At the rear of a shallow dressing-table drawer, a panel ties the two sides together and keeps 3 kg of small things from sliding out. The sides are 87 mm high and 12 mm thick, with inner faces 210.5 mm apart. Each has an upright groove, 6 mm wide and 4 mm deep, whose rear edge is 6 mm from the side's end. The drawer's bottom is 4 mm thick, lies with its underside 8 mm above the sides' lower edge, and reaches 3.5 mm into this panel. The drawer closes into a nearly airtight space and mustn't cushion on trapped air. It is never seen from outside; 300 are needed a year.

This piece isn't seen from outside, so it is 12 mm beech plywood, which is cheap and keeps its size.

A tongue 5.8 mm thick at each end enters the side's groove by 3.8 mm. It lies against the inner face, so the remaining 6.2 mm of the panel fits between the sides and finishes flush with their ends. The joint locks against a push from the contents, and the glue only has to keep it closed.

The panel is 79 mm high, 8 mm lower than the sides. Air pushed back by the closing drawer escapes over that edge, while about 67 mm still stands above the bottom to hold things in.

The bottom sits in a groove 4.2 mm wide and 4 mm deep, cut straight through from end to end. All cuts are plain router passes from the inner face or the ends.

The part in FreeCAD (millimetres):

```python
"""Upper drawer back, lying with its inner face up at z = 0 and its lower edge along y = 0."""

import FreeCAD as App
import Part
from FreeCAD import Vector

FIT = 0.2
GAP = 1.5
CASE_W = 780
PANEL = 15
INNER_W = CASE_W - 2 * PANEL
DIVIDER_X = CASE_W / 6
PLY = 4
DRAWER_W = INNER_W / 2 - DIVIDER_X - PANEL / 2 - 2 * GAP
UPPER_H = 87
SIDE_T = 12
BACK_DROP = 8
TONGUE, GROOVE, GROOVE_UP = 6, 4, 8  # tongue's thickness, depth of the grooves, height of the bottom
BOX_W = DRAWER_W - 2 * SIDE_T
height = UPPER_H

back = Part.makeBox(BOX_W, height - BACK_DROP, SIDE_T, Vector(-BOX_W / 2, 0, -SIDE_T))
tongues_w = BOX_W + 2 * (GROOVE - FIT)
tongues = Part.makeBox(
    tongues_w, height - BACK_DROP, TONGUE - FIT, Vector(-tongues_w / 2, 0, -(TONGUE - FIT))
)
groove = Part.makeBox(DRAWER_W, PLY + FIT, GROOVE, Vector(-DRAWER_W / 2, GROOVE_UP, -GROOVE))

result = back.fuse(tongues).cut(groove).removeSplitter()
Part.show(result)
```
